Design the body that turns on a palletizing robot's vertical axis and carries both shoulder drives. Datum: that axis and the bearing housing's flange face, on which the body stands; x right, y back, z up, in mm.

- Bearing housing: 640 spigot, 8 high, 36 M12 on 690.
- Swing motor: face z 195, centre 255 out at 144° from x; pilot 180, four M12 on 215.
- Centre bearing: 175 × 18, from z 120.
- Shoulder axis: y −285, z 515. Left gearbox at x −185: pilot 330, 18 M16 on 270. Right gear housing at x 295: spigot 500, 11 M16 on 554, 15° apart, from 15° above level at the front, round the bottom, to 45° below level at the rear. Each gives 14,000 N m peak. A crank between them swings 126°, from 7° below level at the rear, over the top, to 29° past upright.
- Balancer pin, 50 thick: y 827, z 379, lug face x −375; 21.6 kN.
- Swing stop: a lever at radius 390 to 435, up to z 90; 115 kN.
- Lower arm, on the left gearbox: its hub and buffer blocks sweep radius 328 about the shoulder axis, left of x −215. Its stop buffers, at radius 286 and x −252, meet the body below that axis, 17° to the front and 2° to the back of straight down; 125 kN.

A 40 mm cable trunk rises along the axis in a standing 120 mm tube, whose 150 × 12 shaft seal sits above the centre bearing. Oil lies below the motor. We build 300 yearly.

Both shoulder seats, the swing bearing and the balancer must keep their places to each other, so one piece carries them all. At 300 a year I sand-cast it in A356, heat-treat it and bore it from four sides. A weldment would need many curved plates and oil-tight seams.

The body flows from the round ring into a barrel on the shoulder axis, with walls of about 20 mm in the body and 30 mm in the barrel. The barrel is open at top and rear, because the crank swings inside it. The left gearbox bolts through a 35 mm wall; the right housing closes a 500 mm bore.

A 24 mm deck roofs the oil room and carries the motor, with a central hole for the cables. A horn reaches back to a 55 mm lug for the balancer pin, and a web stiffens its root. For the stop, a dog 110 mm wide stands out from the ring. Its slanted flanks lie flat on the thrown lever, which spreads the 115 kN.

The M16 hole on top of the barrel, for the eyebolt that lifts the bare column, is drilled and tapped right through the wall, which is about 39 mm thick there. An eyebolt to DIN 580 has 27 mm of thread; in a hole only 26 mm deep its collar couldn't seat, and a slanting pull would bend its shank.

The part in CadQuery (millimetres):

```python
"""Column. Here z counts from the floor: the brief's z 0 is z 855. x and y are the brief's."""

import math
import cadquery as cq


def polar(r, angle, about=(0, 0)):
    return about[0] + r * math.cos(math.radians(angle)), about[1] + r * math.sin(math.radians(angle))


RISER_H = 470
SHOULDER_OUT, SHOULDER_H = 285, 900
BALANCER_BASE, BALANCER_BASE_ANGLE = 1120, -7
SHOULDER = (-SHOULDER_OUT, RISER_H + SHOULDER_H)
BALANCER_REAR = polar(BALANCER_BASE, BALANCER_BASE_ANGLE, SHOULDER)
DRAFT, STOCK, LEAD_IN = 1.5, 3, 1
PRESS = 0.05
CLEAR = {16: 17.5}


class A1_GEAR:
    seat = 80
    module, pinion, wheel = 3, 24, 146
    motor_z = 275
    sleeve, seal = 80, 100


class MAIN_GEAR:
    out, out_pcd, out_screws = 330, 270, 18


class A1_MOTOR:  # IEC flange FF215
    pilot, pcd, screw = 180, 215, 12


PILOT_L = 4
INPUT_SEAL_DEPTH = 28
A1_OFFSET, A1_MOTOR_ANGLE = A1_GEAR.module * (A1_GEAR.pinion + A1_GEAR.wheel) / 2, 144
A1_MOTOR_AT = polar(A1_OFFSET, A1_MOTOR_ANGLE)


class CENTRE_BEARING:  # 61828
    outside, width = 175, 18
    z = (111, 200)


OUT_PILOT = 5
OUT_WALL = 35
PIN_D = 50
BEARING_D = 80
SEAT_D = BEARING_D - PRESS  # bore of the recess behind the balancer's lug
RECESS = 9
LUG_W = 55


class BASE:
    h = 305


class DOG:  # x, z and y, z on the column
    flank = [(26, 852), (55, 887, 10), (55, 1040)]
    outline = [(345, 869, 6), (424, 869, 6), (414, 928, 20), (335, 960, 10)]
    pocket = (40, 20, 383, 918)


A1_Z = RISER_H + BASE.h


class RING:
    r = 375
    z = A1_Z + A1_GEAR.seat
    top = 940
    pilot = 640
    pcd, screws = 690, 36


DECK_Z, DECK_T, FLOOR_Z = 1040, 24, 1038
COLUMN_ROWS = [(926, -368, 368, -368, 368, 0.55), (1052, -315, 350, -456, 345, 0.73), (1178, -250, 325, -518, 300, 0.92), (1305, -175, 290, -545, 240, 0.95)]  # z, x0, x1, y0, y1, fullness


class BARREL:
    far, near = -190, 295
    r_far, r_near = 280, 305
    wall, inside = 20, 256
    cheek, ring = -85, 250
    bore, lip, recess = 500, 195, 335


class WELL:  # from the barrel down to the deck, for the harness
    x = (BARREL.cheek + 10, BARREL.ring - 10)
    y = (-340, 90)
    r = 30


A2_X = BARREL.far + OUT_PILOT


class A3_HOUSING:
    pilot, pcd = 10, 554
    angles = range(165, 316, 15)


HORN = [(-20, 985, 45), (170, 950, 26), (430, 979, 55), (*BALANCER_REAR, 66), (90, 1070, 45)]
HORN_PLAN = [(-100, -350), (420, -350, 200), (640, -372, 200), (900, -372), (900, -309), (700, -309, 200), (420, -296, 200), (270, -314, 100), (-100, -314)]  # y, x: thinner beside the balancer's gas accumulators
HORN_FOOT = [(-335, 100), (-200, 250), (-170, 330), (-290, 330, 60), (-335, 450)]


class HORN_WEB:
    root = (140, 922)
    slope, t = 21, 30
    plan = [(-330, 0), (-60, 120), (-60, 215, 20), (-330, 690)]


CRANK_WAY = [(-60, 20), (-400, 295), (400, 400), (400, -215), (0, -110)]


class GUARD:
    screws = (45, 95, 145)
    screw_z = 995


class COLUMN_BRACKET:
    screws = ((-11, -130), (-11, -270))


BALANCER_LUG_X = -375


class A2_STOP:
    x = -252
    lug = (253, 272)
    top = -215


class ANVIL:  # y, and y, z on the column
    flare = (-190, -110)
    rib = [(-80, 1150), (-52, 1075), (-38, 1075), (-41, 1215), (-80, 1215)]


class GAUGE:
    stem, gap = 48, 3
    a2 = (304, 14)


SLOPE = math.tan(math.radians(DRAFT))


def level(z, at=(0, 0)):
    return cq.Workplane("XY", origin=(*at, z))


def side(x, at=(0, 0)):
    """A workplane across x, with y and z as its axes."""
    return cq.Workplane("YZ", origin=(x, *at))


def shoulder(x=0):
    return side(x, SHOULDER)


def circle_of(pcd, count, start=0):
    return [polar(pcd / 2, start + 360 * k / count) for k in range(count)]


def outline(points):
    """A polygon; a third number rounds that corner."""
    face = cq.Face.makeFromWires(cq.Wire.makePolygon([cq.Vector(p[0], p[1], 0) for p in points], close=True))
    for x, y, r in (p for p in points if len(p) > 2):
        corner = min(face.Vertices(), key=lambda v: (v.Center() - cq.Vector(x, y, 0)).Length)
        face = face.fillet2D(r, [corner])
    return face.outerWire()


def belt(circles, grow=0):
    """Arcs and their tangents, anticlockwise round circles (x, y, r)."""
    circles = [(x, y, r + grow) for x, y, r in circles]
    pairs = list(zip(circles, circles[1:] + circles[:1]))
    normals = [math.degrees(math.atan2(b[1] - a[1], b[0] - a[0]) - math.acos((a[2] - b[2]) / math.dist(a[:2], b[:2]))) for a, b in pairs]
    edges = []
    for k, (a, b) in enumerate(pairs):
        start, end = normals[k - 1], normals[k]
        sweep = (end - start) % 360
        edges.append(cq.Edge.makeThreePointArc(*(cq.Vector(*polar(a[2], start + sweep * f, a), 0) for f in (0, 0.5, 1))))
        edges.append(cq.Edge.makeLine(cq.Vector(*polar(a[2], end, a), 0), cq.Vector(*polar(b[2], end, b), 0)))
    return cq.Wire.assembleEdges(edges)


def rounded(length, width, r, about=(0, 0)):
    return [(about[0] + i * (length / 2 - r), about[1] + j * (width / 2 - r), r) for i, j in ((-1, -1), (1, -1), (1, 1), (-1, 1))]


def place(shape, at):
    return cq.Workplane(obj=shape.moved(cq.Location(at.plane)))


def turned(profile, at=level(0)):
    """Revolves a profile of (r, z) about the workplane's normal."""
    wire = outline(profile).moved(cq.Location(cq.Plane.named("XZ")))
    return place(cq.Solid.revolve(wire, [], 360, cq.Vector(0, 0, 0), cq.Vector(0, 0, 1)), at)


def prism(wire, z0, z1, at=level(0)):
    wire = wire.moved(cq.Location(cq.Vector(0, 0, z0)))
    return place(cq.Solid.extrudeLinear(wire, [], cq.Vector(0, 0, z1 - z0)), at)


def disc(at, d, height, points=((0, 0),)):
    return at.pushPoints(list(points)).circle(d / 2).extrude(height)


def slab(circles, z0, z1, parting, edge=0, grow=0, at=level(0)):
    """A cast body: an outline drafted both ways from the parting, its edges rounded."""
    rims = [belt(circles, grow - SLOPE * abs(z - parting)).moved(cq.Location(cq.Vector(0, 0, z))) for z in sorted({z0, parting, z1})]
    body = cq.Workplane(obj=cq.Solid.makeLoft(rims, True))
    if edge:
        body = body.faces("|Z").filter(lambda f: abs(f.Center().z - parting) > 1).edges().fillet(edge)
    return place(body.val(), at)


def bore(at, d, depth, lead=LEAD_IN):
    """A seat or counterbore, with its lead-in."""
    mouth = [(d / 2 + lead, 0), (d / 2, math.copysign(lead, depth))] if lead else [(d / 2, 0)]
    return turned([(0, 0), *mouth, (d / 2, depth), (0, depth)], at)


def waist(wall=0):
    """The column's body, flowing from the round ring into the shoulder barrel."""
    sections = []
    for z, x0, x1, y0, y1, full in COLUMN_ROWS:
        middle = cq.Vector(0, (y0 + y1) / 2, z)
        tips = [cq.Vector(x1 - wall, 0, 0), cq.Vector(0, (y1 - y0) / 2 - wall, 0), cq.Vector(x0 + wall, 0, 0), cq.Vector(0, (y0 - y1) / 2 + wall, 0)]
        sections.append(cq.Wire.assembleEdges([
            cq.Edge.makeBezier([middle + a, middle + a + b * full, middle + b + a * full, middle + b])
            for a, b in zip(tips, tips[1:] + tips[:1])
        ]))
    return cq.Workplane(obj=cq.Solid.makeLoft(sections))


FRONT = cq.Workplane("XZ")
A1_MOTOR_Z = A1_Z + A1_GEAR.motor_z
LIFTING_EYE = level(SHOULDER[1] + BARREL.r_far, ((BARREL.far + BARREL.cheek) / 2, SHOULDER[0]))
DECK_PLUGS = [(150, 220), (20, 280)]
RING_DRAIN, RING_SPRUE = (side(2 - RING.r, (0, RING.z + up)) for up in (22, 51))
A2_GAUGE_X = A2_STOP.top + GAUGE.gap + GAUGE.stem
HUB_Z = A1_Z + CENTRE_BEARING.z[1]
near, far, roof = BARREL.near + STOCK, BARREL.far - STOCK, DECK_Z - DECK_T

# the rooms inside
length, width, y, top = DOG.pocket
gear_room = (
    turned([(0, 800), (RING.pilot / 2 - STOCK, 800), (RING.pilot / 2 - STOCK, 930), (300, roof, 10), (116, roof, 8), (112, HUB_Z - STOCK), (64, HUB_Z - STOCK), (64, 1060), (0, 1060)])
    .cut(prism(outline([(268, 915, 10), (400, 915), (400, 1100), (268, 1100)]), -400, 400, FRONT))
    .union(disc(level(900), 100, roof - 4 - 900, [A1_MOTOR_AT]))
    .union(slab(rounded(length, width, 9, (0, y)), 860, top, 860, 5))  # cores out the dog
)
hollow = (
    waist(BARREL.wall)
    .intersect(prism(outline([(-600, 968), (-45, 968), (-45, DECK_Z), (-135, 1290), (-600, 1290)]), -400, BARREL.near - 36, side(0)))
    .cut(disc(level(900), 660, FLOOR_Z - 900))
    .cut(turned([(0, -420), (355, -420), (355, far + 20), (284, far + 20), (284, 300), (0, 300)], shoulder()))
)

# the casting's skin
horn = slab(HORN, -380, -300, -300, at=side(0)).intersect(prism(outline([(x, y, *r) for y, x, *r in HORN_PLAN]), 900, 1400))
dog = (  # for the swing stop
    slab(DOG.outline, -60, 60, 0, at=side(0))
    .intersect(prism(outline(DOG.flank + [(-x, *more) for x, *more in DOG.flank[::-1]]), -500, 0, FRONT))
)
boss_h = LUG_W + 8 + STOCK
first, last = A2_STOP.lug
lug = [(*polar(8, a + way, polar(r, a)), 8) for a, way, r in ((first, 90, 258), (first, 90, 326), (last, -90, 352), (last, -90, 258))]
gusset = cq.Solid.makeLoft([
    cq.Wire.makePolygon([cq.Vector(*p) for p in ((near - 15, -120 - half, z), (tip, -120 - half / 6, z), (tip, -120 + half / 6, z), (near - 15, -120 + half, z))], close=True)
    for z, tip, half in ((925, 348, 76), (1055, near - 6, 30))
], True)
(x0, x1), (y0, y1), r = WELL.x, WELL.y, WELL.r
well = [(x0, y0), (x1, y0), *zip((x1, BARREL.lip), ANVIL.flare), (BARREL.lip, y1), (x0, y1)]

column = (
    waist()
    .cut(prism(outline([(4, DECK_Z), (500, DECK_Z), (500, 1400), (-150, 1400), (-26, DECK_Z + 14, 40)]), -400, 400, side(0)))  # the deck
    .cut(prism(outline([(near, 946, 8), (400, 938), (400, 1400), (near, 1400)]), -600, 600, FRONT))
    .cut(turned([(0, far), (BARREL.recess, far), (BARREL.recess + 6, -420), (0, -420)], shoulder()))  # room for the lower arm's hub
    .union(turned([(0, RING.z - STOCK), (RING.r, RING.z - STOCK), (RING.r, RING.top - 4, 4), (280, RING.top + 6), (0, RING.top + 6)]))
    .union(turned([(0, far), (BARREL.r_far, far, 10), (BARREL.r_far + 10, 0, 2000), (BARREL.r_far + 6, BARREL.lip + 20, 80),
                   (BARREL.r_near, BARREL.ring + 10, 60), (BARREL.r_near - 1, near), (0, near)], shoulder()))
    .union(horn)
    .union(prism(outline(HORN_FOOT), 926, 954))
    .union(prism(outline(HORN_WEB.plan), 0, HORN_WEB.t, cq.Workplane("XY", origin=(0, *HORN_WEB.root)).transformed(rotate=(HORN_WEB.slope, 0, 0))))
    .union(turned([(0, -STOCK), (56, -STOCK), (56 + 2 * SLOPE * (boss_h + STOCK), boss_h), (0, boss_h)], side(BALANCER_LUG_X, BALANCER_REAR)))
    .union(prism(belt(rounded(200, 200, 40)), -40, STOCK, level(A1_MOTOR_Z, A1_MOTOR_AT)))
    .union(dog)
    .union(prism(belt([(*polar(265, GAUGE.a2[1]), 40), (*polar(*GAUGE.a2), 24)]), far, A2_GAUGE_X + STOCK, shoulder()))
    .union(slab(lug, -296, far + 50, far + 50, 8, SLOPE * (far + 50 - A2_STOP.x), shoulder()))  # meets the lower arm's stop buffers
    .cut(turned([(0, -300), (21, -300), (21 - SLOPE * 88, -212), (0, -212)], side(0, polar(298, (first + last) / 2, SHOULDER))))
    .union(cq.Workplane(obj=gusset))
    .union(prism(outline(ANVIL.rib), BARREL.lip, BARREL.ring + 10, side(0)))
    # the open barrel
    .cut(turned([(0, A2_X + OUT_WALL + STOCK), (240, A2_X + OUT_WALL + STOCK, 10), (248, BARREL.cheek), (BARREL.inside, BARREL.cheek), (BARREL.inside, BARREL.ring, 6),
                 (BARREL.bore / 2 - STOCK, BARREL.ring), (BARREL.bore / 2 - STOCK, 320), (0, 320)], shoulder()))
    .cut(prism(outline([(x, y, r) for x, y in well]), DECK_Z, 1400))
    .cut(prism(outline([(BARREL.cheek + 2, SHOULDER[1] + 15, 70), (BARREL.lip, SHOULDER[1] + 15, 70), (BARREL.lip, 1800), (BARREL.cheek + 2, 1800)]), SHOULDER_OUT, 700, FRONT))
    .cut(prism(outline(CRANK_WAY), BARREL.cheek + 2, 320, shoulder()))
    # a small cast flat to stand on while the opposite face is machined
    .cut(side(RING.r - 3).rect(4000, 4000).extrude(100))
    .cut(gear_room)
    .cut(hollow)
)

# the ring and the centre bearing, from below
column = (
    column
    .cut(disc(level(RING.z), 2 * RING.r + 6, -STOCK - 1))
    .cut(bore(level(RING.z), RING.pilot, 10))
    .cut(disc(level(RING.z), 12, 26, circle_of(RING.pcd, RING.screws, 5)))
    .cut(disc(level(HUB_Z), 232, -STOCK - 1))
    .cut(bore(level(HUB_Z), CENTRE_BEARING.outside, CENTRE_BEARING.width))
    .cut(bore(level(HUB_Z + CENTRE_BEARING.width), 150, 16))
)

# the lifting eye, the motor's seat and the deck, from above
column = (
    column
    .cut(prism(belt(rounded(130, 140, 10)), 0, 8, LIFTING_EYE))  # for the eyebolt that lifts the bare column
    .cut(disc(LIFTING_EYE, 16, -46))  # the wall is 39 thick, and up to 44 over the fillet inside
    .cut(prism(belt(rounded(204, 204, 10)), 0, STOCK + 1, level(A1_MOTOR_Z, A1_MOTOR_AT)))
    .cut(bore(level(A1_MOTOR_Z, A1_MOTOR_AT), A1_MOTOR.pilot, -PILOT_L - 1))
    .cut(bore(level(A1_MOTOR_Z - PILOT_L - 1, A1_MOTOR_AT), A1_GEAR.seal, PILOT_L + 1 - INPUT_SEAL_DEPTH))
    .cut(bore(level(A1_MOTOR_Z - INPUT_SEAL_DEPTH, A1_MOTOR_AT), A1_GEAR.sleeve + 10, INPUT_SEAL_DEPTH - 40, 0))
    .cut(disc(level(A1_MOTOR_Z, A1_MOTOR_AT), A1_MOTOR.screw, -1.5 * A1_MOTOR.screw - 5, circle_of(A1_MOTOR.pcd, 4, 45)))
    .cut(disc(level(DECK_Z - 1), 30, 2, DECK_PLUGS))
    .cut(disc(level(DECK_Z - 1), 16, -DECK_T, DECK_PLUGS))
)

# the shoulder's far face
column = (
    column
    .cut(disc(shoulder(BARREL.far), 440, -STOCK - 1))
    .cut(bore(shoulder(BARREL.far), MAIN_GEAR.out, OUT_PILOT))
    .cut(disc(shoulder(A2_X), CLEAR[16], OUT_WALL + STOCK, circle_of(MAIN_GEAR.out_pcd, MAIN_GEAR.out_screws, 180 / MAIN_GEAR.out_screws)))
)

# the shoulder's near face: part of a ring, in tracks 20 wide
start, end = 125, 345
middle = (start + end) / 2
for r in (254, 270, 286, 302):
    column = column.cut(
        shoulder(BARREL.near)
        .moveTo(*polar(r + 10, start))
        .threePointArc(polar(r + 10, middle), polar(r + 10, end))
        .threePointArc(polar(10, end + 90, polar(r, end)), polar(r - 10, end))
        .threePointArc(polar(r - 10, middle), polar(r - 10, start))
        .threePointArc(polar(10, start - 90, polar(r, start)), polar(r + 10, start))
        .close()
        .extrude(STOCK + 1)
    )

A3_SCREWS = [polar(A3_HOUSING.pcd / 2, a) for a in A3_HOUSING.angles]
column = (
    column
    .cut(prism(belt(rounded(230, 74, 10, (GUARD.screws[0] + 15, GUARD.screw_z - 5))), 0, STOCK + 1, side(BARREL.near)))
    .cut(disc(side(BARREL.near), 8, -16, [(y, GUARD.screw_z) for y in GUARD.screws]))
    .cut(bore(shoulder(BARREL.near), BARREL.bore, -A3_HOUSING.pilot - 2))
    .cut(disc(shoulder(BARREL.near), 16, -42, A3_SCREWS))
    .cut(disc(shoulder(A2_X + OUT_WALL), MAIN_GEAR.out_pcd + 46, STOCK + 1))
    .cut(disc(shoulder(A2_GAUGE_X), 26, STOCK + 1, [polar(*GAUGE.a2)]))
    .cut(disc(shoulder(A2_GAUGE_X), 12, BARREL.far - STOCK - A2_GAUGE_X, [polar(*GAUGE.a2)]))
)

# the ring's drain, the balancer's lug and the bracket's screws
column = (
    column
    .cut(disc(RING_DRAIN, 26, -STOCK - 1))
    .cut(disc(RING_SPRUE, 58, -10))  # where the sprue stood
    .cut(disc(RING_DRAIN, 12, RING.r - RING.pilot / 2 + STOCK))
    .cut(disc(RING_DRAIN, 16, 15))
    .cut(disc(side(BALANCER_LUG_X, BALANCER_REAR), 120, -STOCK - 1))
    .cut(disc(side(BALANCER_LUG_X + LUG_W, BALANCER_REAR), 140, 8 + STOCK + 1))
    # a pin's seat under the lug's face, and the recess behind for the disc that clamps it
    .cut(bore(side(BALANCER_LUG_X, BALANCER_REAR), PIN_D, LUG_W - RECESS + 1))
    .cut(bore(side(BALANCER_LUG_X + LUG_W, BALANCER_REAR), SEAT_D, -RECESS))
    .cut(disc(level(FLOOR_Z), 8, -16, COLUMN_BRACKET.screws))
)

result = column
```
